This conductor carries 1,250 A, and 25 kA for 4 s, out of a vacuum interrupter from its fixed contact to the upper terminal, and it backs that contact against 2.6 kN of closing force. Measured from the back of the contact cup, which has a 20 mm hole 7 mm deep, the conductor leaves through a 36 mm hole in a thin Kovar end cap whose outer face lies at 92.5 mm, and meets the terminal's flat copper face at 98 mm, where a central M12 screw reaches 22 mm into it. The passage through the cap must be vacuum-tight; 3,000 are made a year.

Oxygen-free copper is chosen because the stem is brazed and then lives in a vacuum, where ordinary copper would give off gas.

The shank is 35.7 mm across, 0.3 mm under the cap's hole. The spigot's 0.08 mm for the braze would last here only while cold. Up to a brazing heat of some 800 °C copper grows by about 19 millionths per kelvin and Kovar by about 10, so the shank gains 0.000009 × 780 × 36 = 0.25 mm on the hole. At 35.9 mm it would jam in it by 0.17 mm, which would leave only the flange's face to seal; at 35.7 mm it keeps a gap of 0.05 mm when hot. The thread takes away some copper, so the tightest section is about 890 mm², at 1,250 / 890 = 1.4 A/mm².

Outside the cap a 56 mm flange fills the 5.5 mm up to the terminal. It bears on the cap for a broad braze, and offers the terminal about 2,200 mm² of flat face. The closing force passes straight through it. The M12 thread is 26 mm deep, so the screw holds over almost two diameters of soft copper.

At the other end a 6 mm spigot centres the contact cup. It stops 1 mm short of the hole's depth, so the shoulder seats fully.

Turned from 56 mm bar, more than half the copper would become chips. A forged blank is turned all over instead.

CAD program (OpenSCAD, mm):

```openscad
// Fixed stem.

$fn = 96;

BRAZE = 0.08;  // a brazed spigot is so much under its socket
CAP_BRAZE = 0.3;  // the shank is so much under the Kovar cap's hole: it gains 0.25 on it at brazing heat
EDGE = 0.5;
COARSE_12 = [1.75, 10.2];  // ISO 261: pitch, core drill
UPPER_HUB_Z = [669, 721];
BOTTLE_Z = 386;
CAP_T = 1.5;
CAP_H = 8;
CAP_HOLE = 36;
CERAMIC_L = 130;
RING_Z = BOTTLE_Z + CAP_H + CERAMIC_L;
BOTTLE_TOP = RING_Z + CAP_T + CERAMIC_L + CAP_H;
DISC_T = 5;
CUP_H = 26;
FIXED_FACE = 540;
SPIGOT_D = 20;
SPIGOT_L = 6;
STEM_FLANGE_D = 56;
STEM_THREAD = 26;
FIXED_NECK_L = BOTTLE_TOP - FIXED_FACE - DISC_T - CUP_H;
FIXED_STEM_L = UPPER_HUB_Z[0] - FIXED_FACE - DISC_T - CUP_H;
eps = 0.01;

// Blind thread, down from the origin: a countersunk mouth, and a core hole three pitches deeper that ends in the drill's point.
module tapped(d, coarse, depth) {
    pitch = coarse[0];
    core = coarse[1];
    floor_z = depth + 3 * pitch;
    rotate_extrude()
        polygon([
            [0, eps],
            [d / 2 + EDGE + eps, eps],
            [d / 2, -EDGE],
            [d / 2, -depth],
            [core / 2, -depth],
            [core / 2, -floor_z],
            [0, -floor_z - 0.3 * core]
        ]);
}

// Turned body, with the outer rim chamfered at both ends.
module body() {
    spigot_r = (SPIGOT_D - BRAZE) / 2;
    neck_r = (CAP_HOLE - CAP_BRAZE) / 2;
    flange_r = STEM_FLANGE_D / 2;
    rotate_extrude()
        polygon([
            [0, -SPIGOT_L],
            [spigot_r - EDGE, -SPIGOT_L],
            [spigot_r, -SPIGOT_L + EDGE],
            [spigot_r, 0],
            [neck_r, 0],
            [neck_r, FIXED_NECK_L],
            [flange_r, FIXED_NECK_L],
            [flange_r, FIXED_STEM_L - EDGE],
            [flange_r - EDGE, FIXED_STEM_L],
            [0, FIXED_STEM_L]
        ]);
}

difference() {
    body();
    translate([0, 0, FIXED_STEM_L])
        tapped(12, COARSE_12, STEM_THREAD);
}
```
